We need the body of an ISO20 collet chuck holder, 4,000 a year, for 30,000 rpm. Positions are forward from the gauge line.

- Spindle: 7:24 taper, 22.225 mm at the line, 33 mm long behind it; 2 kN pull.
- Stud in the taper's small end: M8, shank 16 mm long, pilot 8.48 mm across and 3 mm long.
- Changer fork: 33 mm flange, rear face at 1; groove centre at 5, floor 27 mm across and 2.4 wide, mouth 4.5.
- ER20 collet: 8 degrees a side, 20 mm across at the body's front, at 23. It sinks up to 23.9 mm deep.
- Nut: M24 x 1, 7 kN. Its rear edge travels from 15.2 to 10.8. At 10.8, a 45 degree web inside it runs from 21.4 mm across at 23.8 to 24.4 across at 22.3.
- Holding spanner: 24 mm, jaws 2 thick.

Taper and collet cone must run true and resist wear.

Two precise cones on one axis call for one piece, turned from 20MnCr5 bar, case-hardened and ground. The taper has a 1 mm relief at its foot for the wheel.

The flange is 8 mm thick, which puts its front at 9 and leaves the nut 1.8 mm at full closure. The nose is 14 mm long, with 1.5 mm of plain neck for thread run-out. Its front corner has a 1 mm chamfer; left square, it would hit the nut's web by about 0.5 mm.

The collet cavity is 26.5 mm deep, 2.6 mm more than the collet reaches. The nose wall is about 1.5 mm under the first full thread, so the case stays shallow and the thread is kept free of it.

Two opposite spanner flats sit in the fork groove. They are 3 mm wide, narrower than the groove's mouth, so the outer part of its walls still carries the fork. The stud's seat has an 8.5 mm pilot bore, 3.5 mm deep, and M8 to 19 mm. A 6.8 mm passage links it to the cavity.

CAD program (OpenSCAD, mm):

```openscad
// Body. z runs backward from the nose's front face; the brief's gauge line is at z = 23.

$fn = 96;

EDGE = 0.3;  // broken edges
CORNER_R = 0.4;  // rounded edges
ER_D = 20;
ER_ANGLE = 8;
// ISO20 spindle taper
GAUGE_D = 22.225;
TAPER = 7 / 24;
TAPER_L = 33;
RELIEF_D = 21.9;
RELIEF_L = 1;
FLANGE_D = 33;
FLANGE_T = 8;
// for the tool changer's fork
GROOVE_D = 27;
GROOVE_W = 2.4;
GROOVE_MOUTH = 4.5;
// for the holding spanner
BODY_FLATS = 24;
BODY_FLAT_W = 3;
BODY_FLAT_R = 0.5;
NOSE_D = 24;
NOSE_L = 14;  // the nut clears the flange by 1.8 with the collet closed
NOSE_LEAD = 1;
MOUTH_EDGE = 0.2;
// end of the ER20 cavity
CAVITY_D = 13.5;
CAVITY_L = 26.5;
DRILL_POINT = 140;
STUD_THREAD = 8;
TAP_DRILL = 6.8;
TAP_L = 19;
// H7, centres the stud
PILOT_D = 8.5;
PILOT_BORE_L = 3.5;

FLANGE_TOP = NOSE_L + FLANGE_T;
GROOVE_Z = NOSE_L + FLANGE_T / 2;
GAUGE_Z = FLANGE_TOP + RELIEF_L;
RELIEF_TOP = GAUGE_Z - (GAUGE_D - RELIEF_D) / 2;
BODY_L = GAUGE_Z + TAPER_L;
SMALL_D = GAUGE_D - TAPER * TAPER_L;
CONE_L = (ER_D - CAVITY_D) / 2 / tan(ER_ANGLE);

rim = FLANGE_D / 2;
floor_r = GROOVE_D / 2;
relief = RELIEF_D / 2;
passage_z = CAVITY_L + (CAVITY_D - TAP_DRILL) / 2 / tan(DRILL_POINT / 2);
taper_angle = atan(TAPER / 2);

// Points of a corner's arc around (r, z), from one angle to the other.
function arc(r, z, from, to, steps = 12) =
    [for (i = [0 : steps])
        let (a = from + (to - from) * i / steps)
        [r + CORNER_R * cos(a), z + CORNER_R * sin(a)]];

module half_section() {
    polygon(concat(
        // nose and flange
        [
            [ER_D / 2 + MOUTH_EDGE, 0],
            [NOSE_D / 2 - NOSE_LEAD, 0],
            [NOSE_D / 2, NOSE_LEAD]
        ],
        arc(NOSE_D / 2 + CORNER_R, NOSE_L - CORNER_R, 180, 90),
        arc(rim - CORNER_R, NOSE_L + CORNER_R, -90, 0),
        [
            [rim, GROOVE_Z - GROOVE_MOUTH / 2],
            [floor_r, GROOVE_Z - GROOVE_W / 2],
            [floor_r, GROOVE_Z + GROOVE_W / 2],
            [rim, GROOVE_Z + GROOVE_MOUTH / 2]
        ],
        arc(rim - CORNER_R, FLANGE_TOP - CORNER_R, 0, 90),
        // relief and spindle taper
        arc(relief + CORNER_R, FLANGE_TOP + CORNER_R, 270, 180),
        [
            [relief, RELIEF_TOP],
            [GAUGE_D / 2, GAUGE_Z],
            [SMALL_D / 2 + EDGE * sin(taper_angle), BODY_L - EDGE * cos(taper_angle)],
            [SMALL_D / 2 - EDGE, BODY_L],
            // stud seat
            [PILOT_D / 2 + EDGE, BODY_L],
            [PILOT_D / 2, BODY_L - EDGE],
            [PILOT_D / 2, BODY_L - PILOT_BORE_L],
            [STUD_THREAD / 2, BODY_L - PILOT_BORE_L],
            [STUD_THREAD / 2, BODY_L - TAP_L],
            // passage and collet cavity
            [TAP_DRILL / 2, BODY_L - TAP_L],
            [TAP_DRILL / 2, passage_z],
            [CAVITY_D / 2, CAVITY_L],
            [CAVITY_D / 2, CONE_L],
            [ER_D / 2 - MOUTH_EDGE * sin(ER_ANGLE), MOUTH_EDGE * cos(ER_ANGLE)]
        ]
    ));
}

module spanner_slot() {
    translate([0, 0, GROOVE_Z])
        rotate([90, 0, 90])
            linear_extrude(height = 2 * rim, center = true)
                offset(r = BODY_FLAT_R)
                    offset(delta = -BODY_FLAT_R)
                        translate([BODY_FLATS / 2, -BODY_FLAT_W / 2])
                            square([rim, BODY_FLAT_W]);
}

module body() {
    difference() {
        rotate_extrude()
            half_section();
        for (a = [0, 180])
            rotate([0, 0, a])
                spanner_slot();
    }
}

body();
```
